Each boom of a tunnel machine swings on an upright pin. Two eyes, one above the other, join the boom's welded yoke to that pin.

- Datum: the pin's axis, with x towards the boom.
- Pin 80 mm. Between pin and eye sits a pressed bush, 90 mm outside and 60 mm long, with a flange on the eye's face. It needs grease from the side.
- Two upright yoke cheeks, 40 mm thick, have their inner faces 50 mm either side of the axis and their rear edges at x = 110.
- A tube of 139.7 mm round the pin butts against the eye.
- Load: 460 kN along x, either way.
- Both eyes of a yoke must end up in line within a few hundredths.
- Make 60 a year.

460 kN through one bush calls for a thick plate: 70 mm S355, flame cut. That gives the 60 mm bush its full length of seat.

The ring has a radius of 74 mm round the 90 mm seat, so 29 mm stands on each side. The M10 grease hole, drilled in from one side, weakens that side to 29 × 60 mm, which carries its 230 kN at 132 MPa.

A tongue 100 mm wide runs from x = 110 to 170 between the cheeks, and shoulders beside it meet their rear edges. Push therefore goes into the cheeks through contact as well as weld.

Welding moves the eyes by more than the bush allows. The seat is rough bored with 3 mm a side to spare, then both eyes are line bored in one pass in the finished yoke.

The part in build123d (millimetres):

```python
"""Yoke eye, drawn with its seat as line bored in the yoke; before welding the seat is rough bored to 84."""

import math
from build123d import *

Y = Vector(0, 1, 0)
Z = Vector(0, 0, 1)


def polar(radius, angle, x=0, y=0):
    return x + radius * math.cos(math.radians(angle)), y + radius * math.sin(math.radians(angle))


ROOT_PIN = 80
BUSH_WALL = 5
NIPPLE_THREAD = 10
YOKE_EYE_T = 70
YOKE_EYE_R = 74
CHEEK_T, CHEEK_Y, CHEEK_REAR = 40, 70, 110


def contour(*eyes):
    """A lug's sketch, drawn anticlockwise round circles (x, y, radius); radius 0 is a corner, a negative one a hollow."""
    sides = []
    for (ax, ay, ar), (bx, by, br) in zip(eyes, eyes[1:] + eyes[:1]):
        heading = math.degrees(math.atan2(by - ay, bx - ax) - math.asin((br - ar) / math.hypot(bx - ax, by - ay)))
        sides.append((polar(ar, heading - 90, ax, ay), polar(br, heading - 90, bx, by), heading, br))
    with BuildSketch() as sketch:
        with BuildLine():
            for (start, end, heading, radius), following in zip(sides, sides[1:] + sides[:1]):
                Line(start, end)
                if radius:
                    TangentArc(end, following[0], tangent=polar(1, heading))
        make_face()
    return sketch.sketch


def plate(sketch, thickness):
    extrude(Pos(0, 0, -thickness / 2) * sketch, thickness, dir=Z)


def holes(diameter, *points, on=Plane.XY, depth=None):
    with Locations(on), Locations(*points):
        Hole(diameter / 2, depth)


def rod(diameter, start, way, length, mode=Mode.ADD):
    with Locations(Plane(start, z_dir=way)):
        Cylinder(diameter / 2, length, align=(Align.CENTER, Align.CENTER, Align.MIN), mode=mode)


with BuildPart() as piece:
    tongue, edge = CHEEK_Y - CHEEK_T / 2, YOKE_EYE_R
    plate(contour((0, 0, edge), (CHEEK_REAR, -edge, 0), (CHEEK_REAR, -tongue, 0), (170, -tongue, 0), (170, tongue, 0), (CHEEK_REAR, tongue, 0), (CHEEK_REAR, edge, 0)), YOKE_EYE_T)
    holes(ROOT_PIN + 2 * BUSH_WALL, (0, 0))
    rod(NIPPLE_THREAD, (0, 0, 0), Y, YOKE_EYE_R + 1, Mode.SUBTRACT)

result = piece.part
```
